Each motor-driven door of a hospital robot's compartments needs a seal against dust and splashes, 800 a year. The opening is 176 × 264 mm with corners of radius 25, the shut door's flat inner sheet stays 3.5 mm from the frame round it, and a 10 mm rubber stop stands in one corner, its centre 90 mm across and 134 mm up from the opening's middle. The hinge axis is 143 mm to the side of that middle, and the motor has only 1.5 N m at the hinge to shut the door and squeeze the seal.

With so little torque, the seal's own stiffness is the problem. I use soft open-cell foam and keep the ring narrow.

It is 4 mm wide all round, 186 × 274 outside and 178 × 266 inside, which makes 3,420 mm². Free thickness is 4.5 mm, squeezed by 22% to the 3.5 mm gap. At an estimated 1.8 kPa the bare foam pushes back with 6.2 N, or 6.2 × 0.143 = 0.9 N m at the hinge. That leaves 0.6 N m for friction and for the two skins described below; a ring twice as wide would ask 1.8 N m and stop the motor.

The inner edge stays 1 mm outside the opening, so boxes don't rub on it. The outer corners have a radius of 30 mm and pass the rubber stop with 3 mm to spare.

A flat ring is die cut from filmed sheet in one stroke, coated on its outer edge and stuck to the door.

Bare, the foam would keep out dust but not splashes: open-cell foam squeezed by only 22% soaks up water and lets it through. So the sheet has a polyurethane film about 0.05 mm thick on the side toward the frame, counted in the 4.5 mm, and the ring's cut outer edge gets a thin coat of flexible polyurethane from the film down to the adhesive; the inner edge stays open to let the air out. Both skins stiffen the ring a little, so the closing torque must still be measured on a door: seal and friction together have to stay under 1.5 N m.

CAD program (CadQuery, mm):

```python
"""Door gasket."""

import cadquery as cq

OPENING_X, OPENING_Z, OPENING_R = (14, 190), (18, 282), 25     # the opening's edges, from the middle of the frame with its four openings
OPENING = (OPENING_X[1] - OPENING_X[0], OPENING_Z[1] - OPENING_Z[0])
GASKET, GASKET_HOLE, GASKET_FREE = ((OPENING[0] + 10, OPENING[1] + 10), OPENING_R + 5), ((OPENING[0] + 2, OPENING[1] + 2), OPENING_R + 1), 4.5


def make_door_gasket():
    """Stuck to the door at z = 0. The face toward the frame has a polyurethane film, and the outer edge a flexible coat; the inner edge stays open."""
    hole = (
        cq.Workplane("XY")
        .rect(*GASKET_HOLE[0])
        .extrude(GASKET_FREE)
        .edges("|Z")
        .fillet(GASKET_HOLE[1])
    )
    return (
        cq.Workplane("XY")
        .rect(*GASKET[0])
        .extrude(GASKET_FREE)                                                 # the shut door squeezes it to 3.5
        .edges("|Z")
        .fillet(GASKET[1])
        .cut(hole)
    )


result = make_door_gasket()
```
